Cap for the 100 mm filler neck of a drone's 20 L spray tank, opened by wet, gloved hands at every refill. Heights are from the neck's top, in mm.

- The neck, 100 outside, has a three-start thread with 18 lead: crest 105, root sunk into the neck to 99.4 and 3 wide there. It starts 15 below the top and rises for 240°.
- A strainer's flange lies on the neck, on a sponge gasket of its own, 2 thick. The closed cap squeezes that to 1.4, which puts the flange's upper face at 2.4.
- A soft sponge gasket, 100 outside, 92 inside and 3 thick, goes between cap and flange and must stay with the cap. It wants a third of squeeze, which takes 70 N.
- A rubber vent valve snaps into a 10 mm hole through 2.6 of wall, in the middle. Its head is 14 across and stands 1.6 above the wall.
- The tank's top lies 23 below the neck's top.
- Pesticides, sun, knocks.
- 20,000 a year, and the mould should need no unscrewing core.

PP stands the chemicals and moulds cheaply. Plain PP turns brittle in the sun, so it must be a black, UV-stabilized grade. The difficulty is an internal thread without an unscrewing core.

I give the cap three short threads of 100° each, one per start. Above each one a slot opens through the roof, at the outer edge of the gasket's seat, and a blade of the mould reaches down through it to form the thread's upper face. The slots lean 3° so that the steel shuts cleanly. The threads overlap the neck's by 2.1 mm, and pulling at three places keeps the cap from tilting.

Closed with 70 N, the cap has its roof's underside at 4.4 mm. That leaves 2 mm for the 3 mm gasket, which is the third of squeeze asked for. The gasket sits round a low rim. Turned further, the cap closes another 0.5 mm on the flange until this rim meets it, with the gasket at half its thickness. The flange's own gasket gives as well: squeezed from 1.4 mm to about half its thickness, 1 mm, it lets the flange down by 0.4 mm, so the cap comes down about 0.9 mm in all.

The gasket must come off with the cap. The rim is 92.2 to 92.4 mm across and would stretch a ring cut to 92 mm inside by only 0.2 to 0.4 mm, less than a sponge ring's tolerance, so that it might stay on the flange. A larger rim would push the gasket out past the flange's edge. I therefore ask the gasket's designer for a ring cut to 96 mm outside and 88 mm inside, still 3 mm thick. The rim stretches it by 5 %, to about the 100 and 92 mm of the brief, and it grips.

For gloves there are 24 grip ribs round the skirt, within a 118 mm diameter, and four tall ribs on top. A collar round the vent shields the valve from knocks. The skirt ends at 19 mm, clear of the tank.

The model, in CadQuery:

```python
"""Filler cap."""

from math import cos, radians, sin, tan
import cadquery as cq

SHUT_OFF = 3  # the least lean of an edge along which cavity and core meet
NECK_D = 100
NECK_LEAD = 18
CAP_D = 118
CAP_ROOF = 4.4
CAP_HEM = -19
THREAD_ROOT = NECK_D / 2 - 0.3
THREAD_DEPTH = 2.8
THREAD_PLAY = 0.4
THREAD_Z = -15
VENT_D = 10
THREAD_STARTS = (100, 220, 340)
CAP_ARC = (10, 110)


def spun(profile):
    """A profile of (radius, height) revolved round the z axis."""
    return cq.Workplane("XZ").polyline(profile).close().revolve(360, (0, 0), (0, 1))


def around(count, tool, start=0):
    """A solid repeated round the z axis."""
    return cq.Workplane("XY").polarArray(0, start, 360, count).eachpoint(lambda place: tool.val().moved(place))


def filler_helix(section, z, arc):
    """A section of (radius, height) swept along the filler's thread, over an arc."""
    radius, (low, high) = section[0][0], (z + NECK_LEAD * angle / 360 for angle in arc)
    path = cq.Wire.makeHelix(NECK_LEAD, high - low, radius, cq.Vector(0, 0, low))
    rib = cq.Workplane("XZ").polyline([(r, low + up) for r, up in section]).close().sweep(path, isFrenet=True)
    return rib.rotate((0, 0, 0), (0, 0, 1), arc[0])


def thread_section(root, crest):
    return [(root, -1.5), (crest, -0.6), (crest, 0.6), (root, 1.5)]


CAP_BORE, CAP_CREST, CAP_THREAD_Z = THREAD_ROOT + THREAD_DEPTH + THREAD_PLAY, NECK_D / 2 + THREAD_PLAY, THREAD_Z - 1.9


def cap_slot():
    # The mould reaches the thread through these; they take 0.4 to 0.7 off the outer edge of the gasket's seat
    high = 28
    section = [(CAP_BORE + 0.15, 0), (CAP_CREST + 0.05, 0), (CAP_CREST - high * tan(radians(SHUT_OFF)), high), (CAP_BORE + 0.45, high)]
    slot = filler_helix(section, CAP_THREAD_Z, (CAP_ARC[0] - 3, CAP_ARC[1] + 3))
    for s, angle in zip((1, -1), CAP_ARC):  # leaning ends
        end = cq.Plane(
            origin=(0, 0, CAP_THREAD_Z + NECK_LEAD * angle / 360),
            xDir=(1, 0, 0),
            normal=(0, s * cos(radians(SHUT_OFF)), sin(radians(SHUT_OFF))),
        )
        kept = cq.Workplane(end).rect(200, 200).extrude(200)
        slot = slot.intersect(kept.rotate((0, 0, 0), (0, 0, 1), angle + s * 0.1))
    return slot


r, bore, roof = CAP_D / 2, CAP_BORE, CAP_ROOF

cap = (
    spun([(VENT_D / 2, roof), (bore - 0.1, roof), (bore + 0.16, CAP_HEM), (bore + 2.7, CAP_HEM), (bore + 3, roof), (r, roof), (r - 0.1, roof + 2.6), (VENT_D / 2, roof + 2.6)])
    .faces(">Z")
    .edges(cq.selectors.RadiusNthSelector(-1))
    .fillet(2)
)

slot = cap_slot()
thread = filler_helix(thread_section(bore + 0.3, CAP_CREST), CAP_THREAD_Z, CAP_ARC)
for start in THREAD_STARTS:
    cap = cap.cut(slot.rotate((0, 0, 0), (0, 0, 1), start))
for start in THREAD_STARTS:
    cap = cap.union(thread.rotate((0, 0, 0), (0, 0, 1), start))

x0, x1 = bore + 2, r - 0.3
grip = (
    cq.Workplane("YX", origin=((x0 + x1) / 2, 0, roof))
    .rect(4, x1 - x0)
    .extrude(roof + 9, taper=1)
    .edges(">>Z[1]")
    .fillet(1)
)
cap = cap.union(around(24, grip))

x0, x1 = 9, CAP_CREST - 1.6
rib = (
    cq.Workplane("XY", origin=((x0 + x1) / 2, 0, roof + 2))
    .rect(x1 - x0, 3.6)
    .extrude(7, taper=2)
    .edges(">>Z[1]")
    .fillet(1)
)
cap = cap.union(around(4, rib, start=30))

cap = cap.union(spun([(7.4, roof + 2), (10.4, roof + 2), (10, roof + 9.5), (7.8, roof + 9.5)]))
cap = cap.union(spun([(NECK_D / 2 - 5.4, roof), (NECK_D / 2 - 5.2, roof - 1.5), (NECK_D / 2 - 3.9, roof - 1.5), (NECK_D / 2 - 3.8, roof)]))  # the gasket, cut to 88 inside, is stretched over this rim

result = cap
```
